Design the back and sides of a site machine's control cabinet, 470 wide, 192 deep and 320 mm high overall. Floor, top and front frame are separate, each 1.5 mm thick. Positions run from the left rear lower corner.
Back (across, up): a 4.5 kg motor starter and the carrier behind share four M8 bolts at 130 and 380, 90 and 220; M6 earth stud at 390, 42.
Left (forward, up): socket at 65, 258; 22 mm controls at 122, 235; 160, 250; 115, 90; 155, 90.
Right: mains inlet at 90, 95; 22 mm switch at 90, 235; hinge screws at 172, 10 mm above and below 55 and 265.
Sockets need 48 mm openings and four screws on a 60 mm square. These and the hinges use 4.2 mm tapping screws. It stands in rain. 300 a year.

Three faces in one piece leave no upright seam at the back for rain to find. I cut a single blank from 1.5 mm DC01, which folds cleanly at an inside radius equal to its thickness, and bend it twice into a U.

It is 317 mm high, so that floor and top close over its edges within 320 mm, and 190.5 mm deep, which leaves 1.5 mm for the front frame. The open edges are then welded.

Every opening is cut in the flat blank, in the same pass as the outline: 48 mm for the sockets, 22.5 mm for the controls, 9 mm for the bolts, and 3.3 mm pilots where tapping screws cut their own thread. All are clear of the bends. The starter's bolts pass through the back into the carrier, so its weight doesn't hang on thin sheet. Grey powder coat goes on after welding.

The part in FreeCAD (millimetres):

```python
"""Cabinet. Back and sides."""

import FreeCAD as App
import Part
from FreeCAD import Vector

SIDES = (-1, 1)
CLEAR = {4: 4.5, 6: 6.6, 8: 9, 10: 11, 12: 13.5, 20: 22}  # clearance holes
PILOT = 3.3
CABINET_L = 470
CABINET_D = 192
CABINET_H = 320
CABINET_T = 1.5
DOOR_D = 16
DOOR_GAP = 1.6
STARTER_AT, STARTER_BOLTS = (255, 155), [(a * 125, b * 65) for a in SIDES for b in SIDES]
CABINET_BOLTS = [(STARTER_AT[0] + x, STARTER_AT[1] + z) for x, z in STARTER_BOLTS]
DOOR_Y = -CABINET_D - DOOR_GAP - DOOR_D
HINGES = [(DOOR_Y - 4, z) for z in (55, CABINET_H - 55)]
SOCKET_SCREWS = [(a * 30, b * 30) for a in SIDES for b in SIDES]
PANEL_THREAD = 22

# Places on the side walls are (y, z), on the back (x, z)
BLUE_SOCKET = (-65, 258)
INLET = (-90, 95)
CONTROL_PLUG, SELECTOR = (-122, 235), (-160, 250)
BUTTONS = [(y, 90) for y in (-115, -155)]
MAIN_SWITCH = (-90, 235)
EARTH_STUD = (390, 42)
BODY_SCREWS = [(y + 42, h + z) for y, h in HINGES for z in (-10, 10)]

BACK = App.Placement(Vector(0, 0, 0), App.Rotation(Vector(1, 0, 0), 90))
LEFT = App.Placement(Vector(0, 0, 0), App.Rotation(Vector(1, 1, 1), 120))
RIGHT = App.Placement(Vector(CABINET_L, 0, 0), App.Rotation(Vector(1, 1, 1), 120))


def holes(wall, places, d, depth=3):
    """Cutters for through holes in a wall at these places."""
    normal = wall.Rotation.multVec(Vector(0, 0, 1))
    return [
        Part.makeCylinder(d / 2, 2 * depth, wall.multVec(Vector(x, y, -depth)), normal)
        for x, y in places
    ]


def socket_holes(wall, place):
    screws = [(place[0] + y, place[1] + z) for y, z in SOCKET_SCREWS]
    return holes(wall, [place], 48) + holes(wall, screws, PILOT)


def round_back(box, radius):
    """Round the two upright edges at the back of a box."""
    back = max(v.Y for v in box.Vertexes)
    edges = [
        e
        for e in box.Edges
        if all(abs(v.Y - back) < 1e-6 for v in e.Vertexes)
        and abs(e.Vertexes[0].Z - e.Vertexes[1].Z) > 1e-6
    ]
    return box.makeFillet(radius, edges)


height = CABINET_H - 2 * CABINET_T
inside = Part.makeBox(
    CABINET_L - 2 * CABINET_T,
    CABINET_D - 2 * CABINET_T,
    height,
    Vector(CABINET_T, CABINET_T - CABINET_D, CABINET_T),
)
inside = round_back(inside, CABINET_T)
cabinet = Part.makeBox(
    CABINET_L, CABINET_D - CABINET_T, height, Vector(0, CABINET_T - CABINET_D, CABINET_T)
)
cabinet = round_back(cabinet, 2 * CABINET_T).cut(inside)
cabinet = cabinet.cut(
    holes(BACK, CABINET_BOLTS, CLEAR[8])
    + holes(BACK, [EARTH_STUD], CLEAR[6])
    + socket_holes(LEFT, BLUE_SOCKET)
    + socket_holes(RIGHT, INLET)
    + holes(RIGHT, BODY_SCREWS, PILOT)
    + holes(LEFT, [CONTROL_PLUG, SELECTOR, *BUTTONS], PANEL_THREAD + 0.5)
    + holes(RIGHT, [MAIN_SWITCH], PANEL_THREAD + 0.5)
)

result = cabinet
Part.show(result)
```
